The hand of a painting robot turns on this hollow shaft. Datum: z along the shaft, from the centre of its drive gears.

- Two fixed ball bearings, 50 x 72 x 12, at z = 46 to 58 and 64 to 76. Their outer rings bear on a land of the fixed housing between them.
- A lip seal for a 60 mm shaft at z = 77 to 85; the fixed housing ends at z = 86.
- A mitre gear at z = 33.5 to 45.5, with a hub 56 mm across at its back and a square hole 35 across flats and corners rounded to 40 mm. Shims set its mesh, and its thrust must reach the bearings.
- Inside, another shaft runs in bearings of 28 mm outside diameter at z = 38 to 58 and 89 to 102.
- The hand's housing meets the shaft at z = 100: bore 54, eight M5 threads on an 89 circle.
- Torque: 48 N m rated, 120 N m peak, reversing.
- 60 a year.

Bearings inside and out leave thin walls, so I turn the hub from 42CrMo4 and grind its seats.

The gear sits on a square of 34.85 mm with rounded corners, which centre it. Once the mesh is set, retaining compound fills the 0.15 mm of room across the flats; without it the reversing torque would rock the gear by 0.4° each way. A standard keyway, 5 mm deep in a 40 mm shaft, would leave 1 mm of wall over the 28 mm bore; the flats leave 3.4 mm. Taken as a round tube of that size, the wall sees 25 MPa at 120 N m.

The 50 mm journal starts at z = 47, 1 mm inside the first bearing's ring. A shim behind the gear, as wide as its 56 mm hub, therefore bears on the ring and passes the thrust straight into the bearing. A circlip groove in front holds the gear and closes the stack against the shoulder at z = 76.

At the hand's end a flange 104 mm across and 12 thick has a 54 mm spigot. Its screw heads are sunk 5.5 mm, as the fixed housing is only 2 mm away.

The model, in OpenSCAD:

```openscad
// Bend hub.

$fn = 192;
eps = 0.01;

WRIST_OFFSET = 140;  // from the centre of these drive gears to that of the gears in the hand
CLEARANCE = 5.5;  // M5
COUNTERBORE = 10;  // M5
SLIP = 0.04;  // off a spigot that slides into its bore
LEAD = 0.4;  // lead-in of bores and spigots
BOND = 0.025;  // play of a round seat that anaerobic retaining compound fills

// The points [radius, z] of a profile of corners [diameter, z]; [diameter, z, c] is chamfered by c.
function point(corner) = [corner[0] / 2, corner[1]];
function toward(p, q, c) = p + c * (q - p) / norm(q - p);
function chamfered(profile) = let (n = len(profile)) [
    for (i = [0 : n - 1])
        let (here = profile[i], p = point(here))
        each len(here) == 3
            ? [for (k = [n - 1, 1]) toward(p, point(profile[(i + k) % n]), here[2])]
            : [p]
];

module turned(profile) {
    rotate_extrude() polygon(chamfered(profile));
}

// Bearings: [bore, outside diameter, width]
NKIB_5902 = [15, 28, 20];
NA_4902 = [15, 28, 13];
LIGHT = 0.012;

module cut_groove(d, z0, z1) {
    turned([[d, z0], [d + 8, z0], [d + 8, z1], [d, z1]]);
}

HAND_HALF = 40;
BIG_MITRE_WEB = 33.5;
BIG_MITRE_BACK = 46;
BIG_MITRE_BORE = 40;
BIG_MITRE_FLATS = 35;
BIG_MITRE_ROOM = 0.15;  // off the shaft, across its flats
SMALL_MITRE_BACK = 38;
BIG_STUB = BIG_MITRE_BORE - BOND;
GEAR_SHIM = 0.5;  // DIN 988 (the bend hub's is wider), behind each mitre gear; picked in steps of 0.025 to set the mesh
CIRCLIP_Z = BIG_MITRE_WEB - GEAR_SHIM;  // a second shim, picked to fill the gap, lies between each large gear and its circlip
CIRCLIP_GROOVE = [37.5, CIRCLIP_Z - 1.85, CIRCLIP_Z];
WRIST_SCREWS = [for (k = [0 : 7]) 22.5 + 45 * k];  // angles
WRIST_SCREW_CIRCLE = 89;
WRIST_SINK = 5.5;
GEAR_BEARING_SEAT = NKIB_5902[1] - LIGHT;  // journals and seats are ground
GEAR_BEARING_END = NKIB_5902[2] + SMALL_MITRE_BACK;

module shaft_square() {
    square(BIG_MITRE_FLATS - BIG_MITRE_ROOM, center = true);
}

module cut_flats() {
    linear_extrude(BIG_MITRE_BACK)
        difference() {
            square(2 * BIG_MITRE_BORE, center = true);
            shaft_square();
        }
}

HUB_FACE = WRIST_OFFSET - HAND_HALF;
FAR_BEARING_END = WRIST_OFFSET - SMALL_MITRE_BACK - NA_4902[2];
HUB_JOURNAL_END = BIG_MITRE_BACK + 1;
FLANGE_BACK = 88;
BEND_HUB = [
    [GEAR_BEARING_SEAT, 29, LEAD],
    [BIG_STUB, 29, LEAD],
    [BIG_STUB, HUB_JOURNAL_END],
    [50, HUB_JOURNAL_END, LEAD],
    [50, 76],
    [60, 76, 1],
    [60, FLANGE_BACK],
    [104, FLANGE_BACK, LEAD],
    [104, HUB_FACE],
    [54 - SLIP, HUB_FACE],
    [54 - SLIP, 106, LEAD],
    [GEAR_BEARING_SEAT, 106, LEAD],
    [GEAR_BEARING_SEAT, FAR_BEARING_END],
    [24, FAR_BEARING_END],
    [24, GEAR_BEARING_END],
    [GEAR_BEARING_SEAT, GEAR_BEARING_END]
];

module bend_hub_holes() {
    for (angle = WRIST_SCREWS)
        rotate([0, 0, angle])
            translate([WRIST_SCREW_CIRCLE / 2, 0, FLANGE_BACK - eps]) {
                cylinder(d = COUNTERBORE, h = WRIST_SINK + eps);
                cylinder(d = CLEARANCE, h = HUB_FACE - FLANGE_BACK + 2 * eps);
            }
}

// A turned shaft with the square of a mitre gear, and the large gear's circlip groove.
difference() {
    turned(BEND_HUB);
    cut_groove(CIRCLIP_GROOVE[0], CIRCLIP_GROOVE[1], CIRCLIP_GROOVE[2]);
    cut_flats();
    bend_hub_holes();
}
```
